Each arm of a 150 g quadcopter needs a foot that takes the landing and shields the arm's tip; 2,000 a year.

Datum: the motor axis at the arm's underside, y outboard. The tip is 3 mm thick. Two lobes reach 7.3 mm outboard and 6.9 mm to each side. Behind them the tip narrows to 9.4 mm across, at y 0.6. The notch between the lobes comes to 5.0 mm from the axis.

The motor sits on the arm's top face, so nothing may rise above it. The customer fits the motor later, with four M2 x 5 button heads from below (1.3 mm high, on a 9 mm circle at 45 degrees). They need at least 1.5 mm of thread in the motor, which must stay tight. The guard has to hold on before then.

Other screw heads hang 1.4 mm below the arm's underside and mustn't touch flat ground. Landings reach 30 N, on grit or concrete. Our printers can't run rubbery filament.

Without a rubbery filament, the grip has to come from shape. The guard is PETG, printed solid with its floor down. A wall wraps the two lobes and ends in jaws 1.25 to 1.6 mm thick, free of the floor, that bend along the layers. Their tips lean in at the waist and draw the notch home. Elsewhere the wall has play, drawn as 0.15 mm or more along each lobe's slanting outer face and less towards the tips and the notch, so each jaw flexes over its whole length.

The floor is 1.8 mm thick. It sinks the motor screws and holds the 1.4 mm heads 0.4 mm off flat ground. The outer two motor screws pass through 4 mm holes and clamp the bare arm, so creep in the plastic can't loosen the motor. The inner two bear on a 0.4 mm web and trap the guard, with 1.6 mm of thread left. Their holes in the web are square, so it prints as straight bridges.

The wall stops flush with the arm's top. A hard blow on one jaw's corner can crack it.

The part in CadQuery (millimetres):

```python
"""Arm guard. The origin is on the motor axis at the underside of the guard's floor, 1.8 below the arm's underside; y points outboard. The pad is the arm's tip."""

import math

import cadquery as cq

BOTTOM_T = 3
MOTOR_PCD = 9  # motors 1103 to 1204: four M2 on a 9 mm circle
PAD_WAIST = (4.4, 0.8, 2.2)
PAD_LOBE = [(7.4, 5.2, 1.7), (4.7, 7.9, 2)]
PAD_NOTCH = (0, 4.5, 2.2)
GUARD_FLOOR, GUARD_WALL = 1.8, 1.4
GUARD_H = GUARD_FLOOR + BOTTOM_T  # flush with the arm's top
GUARD_FLARE = 0.2
GUARD_END, GUARD_TIP_R = 0.7, 0.6  # the wall stops so far short of the pad's waist
GUARD_GRIP = 0.35  # the wall's ends are jaws, free of the floor, which lean in by this much and draw the pad's notch home
GUARD_PLAY = 0.15  # round the lobes, so that the jaws bear at their tips and bend over their whole length
GUARD_BEVEL = 0.3  # on the wall's top edges; the inner one leads the pad in between the jaws
GUARD_LOBE_R = 3.2  # floor round the two inner motor screws
GUARD_SPINE = [(3.8, -4.5, 0), (3.8, 3, 0), (4.6, 7.7, 1), (6.8, 7.1, 0), (4.5, 8.4, 0), (0, 5.5, 0)]  # one side of the floor between those lobes and the wall
GUARD_HEAD_HOLE = 4  # sinks the motor's M2 x 5 button heads, 1.3 high; the outer two clamp the motor to the bare arm
GUARD_WEB, GUARD_HOLE = 0.4, 2.4  # under the inner two heads, which trap the guard; the hole is square, so that the web prints as four straight bridges
GUARD_VENT = 2.4  # under the motor's shaft


def outline(corners):
    """A closed wire through corners, each rounded by its radius."""
    points = [cq.Vector(x, y) for x, y, _ in corners]
    edges, arcs = [], []
    for i, (point, corner) in enumerate(zip(points, corners)):
        r = corner[2]
        back = (points[i - 1] - point).normalized()
        ahead = (points[(i + 1) % len(points)] - point).normalized()
        half = back.getAngle(ahead) / 2
        reach = r / math.tan(half)
        middle = point + (back + ahead).normalized() * (r / math.sin(half) - r)
        arcs.append((point + back * reach, middle, point + ahead * reach, r))
    for i, (start, middle, end, r) in enumerate(arcs):
        edges.append(cq.Edge.makeLine(arcs[i - 1][2], start))
        if r > 0:
            edges.append(cq.Edge.makeThreePointArc(start, middle, end))
    return cq.Wire.assembleEdges(edges)


def left(v):
    return cq.Vector(-v.y, v.x)


def beside(corners, gap):
    """An open run of corners, moved to its left by gap; the radii at its ends stay."""
    points = [cq.Vector(x, y) for x, y, _ in corners]
    lefts = [left((b - a).normalized()) for a, b in zip(points, points[1:])]
    moved = []
    for point, corner, a, b in zip(points, corners, lefts[:1] + lefts, lefts + lefts[-1:]):
        at, turn = point + (a + b) * (gap / (1 + a.dot(b))), round(a.cross(b).z, 6)
        moved.append((at.x, at.y, corner[2] - gap * ((turn > 0) - (turn < 0))))
    return moved


def guard_wall(z, inside, outside, play=GUARD_PLAY, tip_r=GUARD_TIP_R):
    """The band at height z round the two outer lobes of a motor pad, between two distances from their edge, with play at all but its tips and the notch."""
    waist, lobe = cq.Vector(*PAD_WAIST[:2]), cq.Vector(*PAD_LOBE[0][:2])
    along = (lobe - waist).normalized()
    end = waist + along * GUARD_END + left(along) * GUARD_GRIP
    side = [(end.x, end.y, tip_r), *PAD_LOBE]
    run = [*((-x, y, r) for x, y, r in side), PAD_NOTCH, *reversed(side)]
    inner = beside(run, inside + play)
    inner[:: len(side)] = beside(run, inside)[:: len(side)]
    return outline(inner + beside(run, outside)[::-1]).moved(cq.Location((0, 0, z)))


screw = MOTOR_PCD / 2 * math.sqrt(0.5)
inner_screws = [(-screw, -screw), (screw, -screw)]
outer_screws = [(-screw, screw), (screw, screw)]

wall = cq.Solid.makeLoft(
    [
        guard_wall(0, 0, GUARD_WALL + GUARD_FLARE, GUARD_PLAY + GUARD_FLARE),
        guard_wall(GUARD_H - GUARD_BEVEL, 0, GUARD_WALL),
        guard_wall(GUARD_H, GUARD_BEVEL, GUARD_WALL - GUARD_BEVEL, tip_r=GUARD_TIP_R - GUARD_BEVEL),
    ],
    True,
)
floor = (
    cq.Sketch()
    .face(outline(GUARD_SPINE + [(-x, y, r) for x, y, r in reversed(GUARD_SPINE[:-1])]))
    .push(inner_screws)
    .circle(GUARD_LOBE_R)
    .reset()
    .push(outer_screws)
    .circle(GUARD_HEAD_HOLE / 2, mode="s")
    .reset()
    .clean()
)
guard = (
    cq.Workplane(obj=wall)
    .union(cq.Workplane().placeSketch(floor).extrude(GUARD_FLOOR))
    .pushPoints([(0, 0)])
    .circle(GUARD_VENT / 2)
    .cutBlind(GUARD_FLOOR)
    .pushPoints(inner_screws)
    .circle(GUARD_HEAD_HOLE / 2)
    .cutBlind(GUARD_FLOOR - GUARD_WEB)
    .pushPoints(inner_screws)
    .rect(GUARD_HOLE, GUARD_HOLE)
    .cutBlind(GUARD_FLOOR)
)

result = guard
```
